Each end of an aluminium housing is closed by a screwed cover, and this part keeps dust and splashing water out of the joint.

All positions are from the centre of the cover, in mm:
- The cover has a recess 148.4 x 58.4, and 1.2 deep once its rim meets the housing.
- A spigot stands in the recess: 120 x 53, widening to 126.4 within 12.5 of mid-height.
- The housing's end face is 150 x 60. Its long walls are 3.3 thick at the joint, its short walls 4. Round each screw's thread a rib 8 wide reaches in from the short wall to x ±60.2. At the front end a rib 14 wide also reaches in to x ±64 at mid-height. Between the ribs the housing is open.
- Four M4 screws pass through at x ±64, y ±17.5 into blind threads. Water that follows a screw must not reach the inside.
- Oil mist is present.
- The joint is opened for service.
- Quantity: 800 a year, two per unit.

Oil mist points to nitrile. A 1.5 mm sheet in a 1.2 mm gap is squeezed by a fifth, and the metal rim sets that squeeze.

Rubber does not shrink in volume, so it needs room to spread. I keep the outline and the opening 0.45 mm clear of rim and spigot. Along the long walls this leaves a strip 1.8 mm wide. Its section is 1.8 x 1.5 = 2.7 mm², in a space of 2.7 x 1.2 = 3.2 mm². Across the housing's ribs there is more rubber than the space holds: at mid-height of the front end 10.1 x 1.5 = 15.2 mm² in 11 x 1.2 = 13.2 mm². The surplus bulges into the open housing on both sides of each rib.

The screw holes are 4.2 mm, close round the M4 screws. At least 1.4 mm of rubber remains between each hole and the opening, so water that follows a screw is stopped there.

The long, narrow strips are hard to cut cleanly with a steel-rule die. Laser cutting suits them and needs no tool.

CAD program (FreeCAD, mm):

```python
"""End gasket."""

import math

import FreeCAD as App
import Part
from FreeCAD import Vector

END_T = 1.5
END_PLAY = 0.45
END_HOLE = 4.2
WIDTH = 150
HEIGHT = 60
MID = HEIGHT / 2
BROAD_WALL = 3.5
PORT_X = 64
PORT_V = 17.5
PORT_RIB = 8
PAD_T = 11
SEAT_CUT = 0.2
SPIGOT_R = 3
RIM_W = 0.8
SPIGOT_PLAY = 0.2
WING_V = 12.5
WING_PLAY = 0.8


def oblong(width, length, radius=0, x=0, y=0):
    return [(x + i * width / 2, y + j * length / 2, radius) for i, j in ((1, -1), (1, 1), (-1, 1), (-1, -1))]


def four_ways(quarter):
    """A doubly symmetric outline from its first quarter."""
    half = quarter + [(-x, y, r) for x, y, r in reversed(quarter)]
    return half + [(-x, -y, r) for x, y, r in half]


def four(x, y):
    return [(x, y), (-x, y), (-x, -y), (x, -y)]


INNER_V = MID - BROAD_WALL
RIB_X = PORT_X - PORT_RIB / 2
SEAT_X, SEAT_V = RIB_X + SEAT_CUT, INNER_V + SEAT_CUT


def spigot_outline(more=0):
    x, wing = SEAT_X - SPIGOT_PLAY + more, WIDTH / 2 - PAD_T - WING_PLAY + more
    return four_ways([(wing, WING_V + more, 1 + more), (x, WING_V + more, 2 - more), (x, SEAT_V - SPIGOT_PLAY + more, SPIGOT_R + more)])


PORTS = four(PORT_X, PORT_V)


def face_of(corners):
    """A flat face from (x, y, radius) corners, each rounded by its radius."""
    points = [Vector(x, y, 0) for x, y, r in corners]
    bends = []
    for i, point in enumerate(points):
        radius = corners[i][2]
        back = (points[i - 1] - point).normalize()
        ahead = (points(i + 1) if callable(points) else points[(i + 1) % len(points)]) - point
        ahead.normalize()
        half_angle = back.getAngle(ahead) / 2
        setback = radius / math.tan(half_angle)
        inward = (back + ahead).normalize()
        middle = point + inward * (radius / math.sin(half_angle) - radius)
        bends.append((point + back * setback, middle, point + ahead * setback, radius))
    edges = []
    for i, (start, middle, end, radius) in enumerate(bends):
        edges.append(Part.LineSegment(bends[i - 1][2], start).toShape())
        if radius:
            edges.append(Part.Arc(start, middle, end).toShape())
    return Part.Face(Part.Wire(edges))


END_GASKET = oblong(WIDTH - 2 * (RIM_W + END_PLAY), HEIGHT - 2 * (RIM_W + END_PLAY), 2)

gasket = face_of(END_GASKET).extrude(Vector(0, 0, END_T))
gasket = gasket.cut(face_of(spigot_outline(END_PLAY)).extrude(Vector(0, 0, END_T)))
for x, y in PORTS:
    gasket = gasket.cut(Part.makeCylinder(END_HOLE / 2, END_T, Vector(x, y, 0)))

result = gasket
Part.show(result)
```
